Eight transistors switch a battery's current on a circuit board that lies flat in a sealed box with still air. Allow 1 W for each. They are cooled from their tops, and we need a part that takes up this heat and gives it to the air.

The datum is the centre of the group, on the board's upper face. The transistors are 2.3 mm high, with tops of 9.9 × 10.2 mm. They stand in two groups of four at x ±17. A soft insulating pad, 32 × 36 mm, covers each group, with its long side along y. The pad is 1.5 mm thick when free and conducts 3 W/mK; it must be squeezed to 1.1 mm, whatever the screws' torque.

The board is 1.6 mm thick and has four 3.2 mm holes at x ±25, y ±23.5, reached from below. A live terminal begins at x 37.5. Above the board 40 mm is free. Volume: 50,000 a year.

The part has two tasks: to set the pads' thickness and to offer the air enough surface. Both suit one constant section, so I extrude it in 6063, saw it to 70 mm, then drill and tap it.

Two feet stand on the board and hold the base 3.4 mm above it. Less the 2.3 mm transistors, that leaves the pads 1.1 mm, however hard the screws are tightened. Through a pad, 1 W then costs 1 × 0.0011 / (3 × 0.000101) = 3.6 K.

The base is 3 mm thick and overlaps the pads by 2 mm at each end. It stops at x 35, clear of the live terminal. The feet begin at y 20, so the squeezed pads have 2 mm to spread. Each foot is 7 mm wide and takes two M3 threads, 6.4 mm deep, for screws from below.

Six fins, 30 mm high at 7 mm pitch, raise the upper surface from 38 to about 282 cm². They taper from 2.2 to 1.6 mm and end 36.4 mm above the board, within the free 40 mm.

The heat sets their height. Fins of 12 mm would offer only 131 cm². Bare fins give still air about 6 W/m²K, so all 8 W would heat them by 8 / (6 × 0.0131) = 102 K. In air of 40 °C they would reach 142 °C, and a common circuit board bears about 130 °C. With 30 mm, even at 5 W/m²K, since air moves more slowly between deep fins, the rise is 8 / (5 × 0.0282) = 57 K, and the fins reach 97 °C. The working temperature is still to be tested.

The model, in OpenSCAD:

```openscad
// Heat spreader. A finned profile along x; its two feet set the squeeze of the pads.

$fn = 96;
eps = 0.01;

FET_T = 2.3;
PAD_FITTED = 1.1;
SPREADER = [70, 54];
SPREADER_FOOT = 7;
SPREADER_HOLES = [for (x = [-25, 25], y = [-23.5, 23.5]) [x, y]];
SPREADER_T = 3;
SPREADER_FINS = [17.5, 10.5, 3.5];
SPREADER_FIN = [2.2, 1.6, 30];  // a fin: root, tip, height

half = SPREADER[1] / 2;
gap = FET_T + PAD_FITTED;
base = gap + SPREADER_T;
root = SPREADER_FIN[0];
tip = SPREADER_FIN[1];
high = SPREADER_FIN[2];

function unit(v) = v / norm(v);

function both_sides(side) = concat(
    side,
    [for (i = [len(side) - 1 : -1 : 0]) [-side[i][0], side[i][1], side[i][2]]]
);

// The arc of radius r that rounds corner p between its neighbours a and b.
function rounded(a, p, b, r) =
    let (
        u = unit(a - p),
        v = unit(b - p),
        angle = acos(u * v),
        centre = p + unit(u + v) * r / sin(angle / 2),
        from = p + u * r / tan(angle / 2) - centre,
        start = atan2(from[1], from[0]),
        way = u[1] * v[0] - u[0] * v[1] > 0 ? 1 : -1,
        steps = ceil($fn / 4)
    )
    [for (i = [0 : steps])
        let (t = start + way * (180 - angle) * i / steps)
        centre + r * [cos(t), sin(t)]];

// The face within corners [u, v, radius].
module outline(corners) {
    n = len(corners);
    points = [for (c = corners) [c[0], c[1]]];
    polygon([
        for (k = [0 : n - 1])
            each rounded(points[(k + n - 1) % n], points[k], points[(k + 1) % n], corners[k][2])
    ]);
}

module bores(places, d, top, depth) {
    for (p = places)
        translate([p[0], p[1], top - depth - eps])
            cylinder(d = d, h = depth + 2 * eps);
}

fins = [
    for (y = SPREADER_FINS)
        each [
            [y + root / 2, base, 0.8],
            [y + tip / 2, base + high, 0.5],
            [y - tip / 2, base + high, 0.5],
            [y - root / 2, base, 0.8]
        ]
];

foot = [
    [half - SPREADER_FOOT, gap, 0.5],
    [half - SPREADER_FOOT, 0, 0.5],
    [half, 0, 0.5],
    [half, base, 0.5]
];

module spreader() {
    difference() {
        rotate([90, 0, 90])
            linear_extrude(height = SPREADER[0], center = true)
                outline(both_sides(concat(foot, fins)));
        bores(SPREADER_HOLES, 3, base, base);  // M3 through
    }
}

spreader();
```
